- Keeps rain out of a small pitched roof, beneath a loose covering of timber strips that lets water through.
- Datum: the apex. s runs down each slope at 37°, d is depth square to it.
- Lies on boards at d 21, from s 28 to 668 on both slopes; between their upper ends the ridge is open.
- Rafters rise to d 0 on both sides, 468 mm apart. A metal lip hangs 3 mm inside each, down to d 7.
- The strips' underside is at d 16 and must stay clear, so that water can drain. Strips end at s 697.
- A metal cap covers the first 80 mm of each slope.
- Screws of 4 mm pierce it at s 58 and 563, under rubber pads.
- Frost, summer heat and standing drips.
- 400 a year.

A joint at the ridge would be the first place to leak, so one sheet covers both slopes. It is EPDM 1 mm thick, which bends cold and closes round the screws under their pads. Its top lies at d 20, leaving 4 mm under the strips for water to run.

Over the open ridge it takes a 16 mm radius, which ends where the boards begin. At the eaves it runs to s 682, 14 mm past the boards, so that drips fall clear of their end grain.

Both side edges turn up 19 mm against the rafters, to d 2. That is 5 mm above the bottom of the metal lips, so water coming off the metal lands inside the tray. An upturned edge cannot fold over the ridge, so it is notched away there, under the cap.

The sheet is a notched rectangle of about 1,330 × 503 mm, knife-cut from the roll and glued down.

The model, in CadQuery:

```python
"""Membrane. One sheet for both slopes, of which one lies along x; its upturned edges are notched under the ridge cap."""

from math import cos, radians, sin, tan
import cadquery as cq

DEPTH = 450
CLAD = 18  # thickness of the shelter's back wall, which the roof covers too
PITCH = 37
SIN, COS, TAN = sin(radians(PITCH)), cos(radians(PITCH)), tan(radians(PITCH))
ROOF_D = DEPTH + CLAD  # between the rafters
UPSTAND = 4  # rafters above the strips
STRIP_T = 12
DRAIN = 4
MEMBRANE_END, MEMBRANE_T, MEMBRANE_UP, MEMBRANE_R = 682, 1, 19, 16  # bent over the ridge; its edges turn up behind the trims' lips
SARK_TOP = UPSTAND + STRIP_T + DRAIN + MEMBRANE_T
MEMBRANE_S = (SARK_TOP + MEMBRANE_R) * TAN  # where its bend over the ridge ends

start = cq.Workplane("YZ", origin=(MEMBRANE_S, 0, 0))
flat = ROOF_D - 4 * MEMBRANE_T
wall = MEMBRANE_UP - 2 * MEMBRANE_T

sheet = (
    start.moveTo(-ROOF_D / 2, MEMBRANE_UP - SARK_TOP)
    .vLine(-wall)
    .tangentArcPoint((2 * MEMBRANE_T, -2 * MEMBRANE_T))
    .hLine(flat)
    .tangentArcPoint((2 * MEMBRANE_T, 2 * MEMBRANE_T))
    .vLine(wall)
    .hLine(-MEMBRANE_T)
    .vLine(-wall)
    .tangentArcPoint((-MEMBRANE_T, -MEMBRANE_T))
    .hLine(-flat)
    .tangentArcPoint((-MEMBRANE_T, MEMBRANE_T))
    .vLine(wall)
    .close()
    .extrude(MEMBRANE_END - MEMBRANE_S)
)
bend = (
    start.center(0, MEMBRANE_T / 2 - SARK_TOP)
    .rect(flat, MEMBRANE_T)
    .revolve(
        PITCH,
        (0, -MEMBRANE_R - MEMBRANE_T / 2, 0),
        (-1, -MEMBRANE_R - MEMBRANE_T / 2, 0),
    )
)
membrane = sheet.union(bend).mirror((COS, 0, SIN), (0, 0, 0), union=True)

result = membrane
```
